Two small servomotors in a robot's forearm drive toothed belts. Each must be held square to the beam's face, and be movable to tension its belt. Measured from the motor's axis and the beam's face.

- Motor: 60 mm square flange, 6 thick, level with the beam's face; spigot 40 across and 4 high; four 4.5 mm holes on a 63 circle. It hangs inside the beam, and its screws go in from the motor's side.
- The beam's window is 63 high, across the belt's direction. The face beyond it may be tapped.
- The motor's pulley, 46 across, begins 5 above the face.
- Adjustment: at least 2 mm each way along the belt.
- Belt pull with pretension: up to 150 N.
- The next motor is 108 away along the belt.
- Dry and closed in. 1,200 a year, two per robot.

Only 5 mm lie between the beam and the pulley, so the plate is 4 thick and leaves 1 mm of air. S235 cut by laser is flat enough as it comes, and the outline, the bore and the slots are made in one pass. Zinc plating is enough in a dry room.

The 40.4 bore takes the motor's spigot. Four M4 threads on the 63 circle are tapped straight into the plate: a 10 mm screw passes the 6 mm flange, fills the 4 mm of thread and ends flush, clear of the pulley.

Four slots at ±22 and ±36.5 stand outside the 63 mm window, so their M4 screws find solid beam. They let the plate slide 2.5 mm each way. Friction under four M4 heads holds far more than 150 N, and no separate tensioner is needed. At 70 x 82 the plate covers the slots with a margin and clears its neighbour.

The part in build123d (millimetres):

```python
"""Motor plate. Slides in its slots to tension the belt."""

import math
from dataclasses import dataclass
from build123d import *

UPPER_ARM = 723
PITCH = {2.5: 0.45, 3: 0.5, 4: 0.7, 5: 0.8, 6: 1, 8: 1.25, 10: 1.5, 12: 1.75, 16: 2}
CLEAR = {2.5: 2.9, 3: 3.4, 4: 4.5, 5: 5.5, 6: 6.6, 8: 9, 16: 18}
SPOT_FACE = {2.5: 5, 3: 6, 4: 7.5, 5: 10, 6: 11, 8: 14.5, 16: 32}
CUT = Mode.SUBTRACT


def polar(r, angles, centre=(0, 0)):
    return tuple((centre[0] + r * math.cos(math.radians(a)), centre[1] + r * math.sin(math.radians(a))) for a in angles)


def circle_of(pcd, count, start=0, centre=(0, 0)):
    return polar(pcd / 2, [start + 360 * k / count for k in range(count)], centre)


def corners(du, dv, centre=(0, 0)):
    return tuple((centre[0] + i * du, centre[1] + j * dv) for i, j in ((1, 1), (-1, 1), (-1, -1), (1, -1)))


def point(axis, spot, s):
    """A spot across an axis is (y, z) for X, (x, z) for Y and (x, y) for Z; s lies along it."""
    u, v = spot
    return {"X": (s, u, v), "Y": (u, s, v), "Z": (u, v, s)}[axis]


def facing(axis, spot, s, way):
    """The place of a part whose own z points along the axis (way 1) or against it (way -1)."""
    return Location(Plane(point(axis, spot, s), x_dir=point(axis, (1, 0), 0), z_dir=point(axis, (0, 0), way)))


@dataclass(frozen=True, eq=False)
class Bolts:
    """A pattern of screws: their heads bear on `seat`, and their threads begin at `face`."""

    axis: str
    spots: tuple
    size: float
    length: int
    seat: float
    face: float
    norm: str = "ISO4762"
    points: int = 1  # the way of a screw that clamps nothing

    @property
    def way(self):
        return math.copysign(1, self.face - self.seat or self.points)

    @property
    def floor(self):
        return self.seat + self.way * (self.length + 3.5 * PITCH[self.size])

    def clearance(self):
        return rods(self.axis, self.spots, CLEAR[self.size], self.seat - self.way * 4, self.face + self.way * 0.01)

    def spot_faces(self, depth):
        return rods(self.axis, self.spots, SPOT_FACE[self.size], self.seat - self.way * depth, self.seat)

    def tapped(self, floor=None):
        return rods(self.axis, self.spots, self.size, self.face, self.floor if floor is None else floor)

    def threads(self, floor=None):
        return [thread(self.size, point(self.axis, s, self.face), point(self.axis, s, self.floor if floor is None else floor)) for s in self.spots]

    def places(self):
        return [facing(self.axis, s, self.seat, -self.way) for s in self.spots]


def thread(d, start, end, male=False, pitch=None):
    return {"male": male, "d": d, "pitch": pitch or PITCH[d], "from": list(start), "to": list(end)}


@dataclass(frozen=True)
class Motor:
    """An AC servomotor: its face at z = 0, the shaft below it."""

    side: int
    length: int
    flange: int
    spigot: int
    pcd: int
    shaft: int
    reach: int
    wall: int
    extra: int = 0  # more stator

    def at(self, share):
        return round(share * (self.length - self.extra)) + self.extra * (share > 0.2)


SMALL = Motor(side=60, length=74, flange=6, spigot=40, pcd=63, shaft=8, reach=30, wall=4)
BEAM_FAR = 121
PULLEY_TEETH = 44
PULLEY_5_TEETH = 52
BELT_PITCH = 3
BELTS = ((396, PULLEY_5_TEETH, 132.5), (600, PULLEY_TEETH, 146.5))  # length, teeth of the driven pulley, y of the middle


def pitch_radius(teeth):
    return teeth * BELT_PITCH / (2 * math.pi)


def belt_centres(length, teeth):
    free = length - (PULLEY_TEETH + teeth) * BELT_PITCH / 2
    return (free + math.sqrt(free**2 - 8 * pitch_radius(teeth - PULLEY_TEETH) ** 2)) / 4


WRIST_MOTORS = tuple(UPPER_ARM - belt_centres(length, teeth) for length, teeth, _ in BELTS)
PLATE_T, PLATE_HALF, PLATE_SLOTS = 4, (35, 41), (22, 36.5)
WRIST_MOTOR_BOLTS = [Bolts("Y", circle_of(SMALL.pcd, 4, 45, (x, 0)), 4, 10, BEAM_FAR - SMALL.flange, BEAM_FAR) for x in WRIST_MOTORS]


def outline(points):
    """A closed outline through (u, v), or (u, v, radius) where a corner is rounded."""
    ends = []
    for before, here, after in zip([points[-1], *points], points, [*points[1:], points[0]]):
        p = Vector(*here[:2])
        a, b = (Vector(*before[:2]) - p).normalized(), (Vector(*after[:2]) - p).normalized()
        r, half = here[2] if len(here) > 2 else 0, math.radians(a.get_angle(b)) / 2
        ends.append((p + a * r / math.tan(half), p + (a + b).normalized() * (r / math.sin(half) - r), p + b * r / math.tan(half)) if r else (p,))
    edges = []
    for here, after in zip(ends, ends[1:] + ends[:1]):
        edges += [Edge.make_three_point_arc(*here)] if len(here) > 1 else []
        edges.append(Edge.make_line(here[-1], after[0]))
    return Face(Wire(edges))


def turned(axis, profile, spot=(0, 0), arc=360):
    """A closed profile of (diameter, place along the axis[, corner radius]), revolved."""
    along = point(axis, (0, 0), 1)
    across = Vector(point(axis, (1, 0), 0))
    section = Plane(point(axis, spot, 0), x_dir=across, z_dir=across.cross(Vector(along))) * outline([(d / 2, *rest) for d, *rest in profile])
    with BuildPart() as made:
        revolve(section, Axis(point(axis, spot, 0), along), arc)
    return made.part


def rod(axis, spot, d, start, end, draft=0, edge=0):
    tip = d - 2 * abs(end - start) * math.tan(math.radians(draft))
    return turned(axis, ((0, start), (d, start), (tip, end, edge), (0, end)), spot)


def rods(axis, spots, d, start, end, draft=0, edge=0):
    return [rod(axis, s, d, start, end, draft, edge) for s in spots]


def motor_plate_outline():
    with BuildSketch() as plan:
        RectangleRounded(2 * PLATE_HALF[0], 2 * PLATE_HALF[1], 5)
        Circle(SMALL.spigot / 2 + 0.2, mode=CUT)
        with Locations(*corners(*PLATE_SLOTS)):
            SlotCenterToCenter(5, CLEAR[4], mode=CUT)
    return plan.sketch


with BuildPart() as plate:
    extrude(motor_plate_outline(), amount=PLATE_T)
    with PolarLocations(SMALL.pcd / 2, 4, 45):
        Hole(WRIST_MOTOR_BOLTS[0].size / 2)

result = plate.part
```
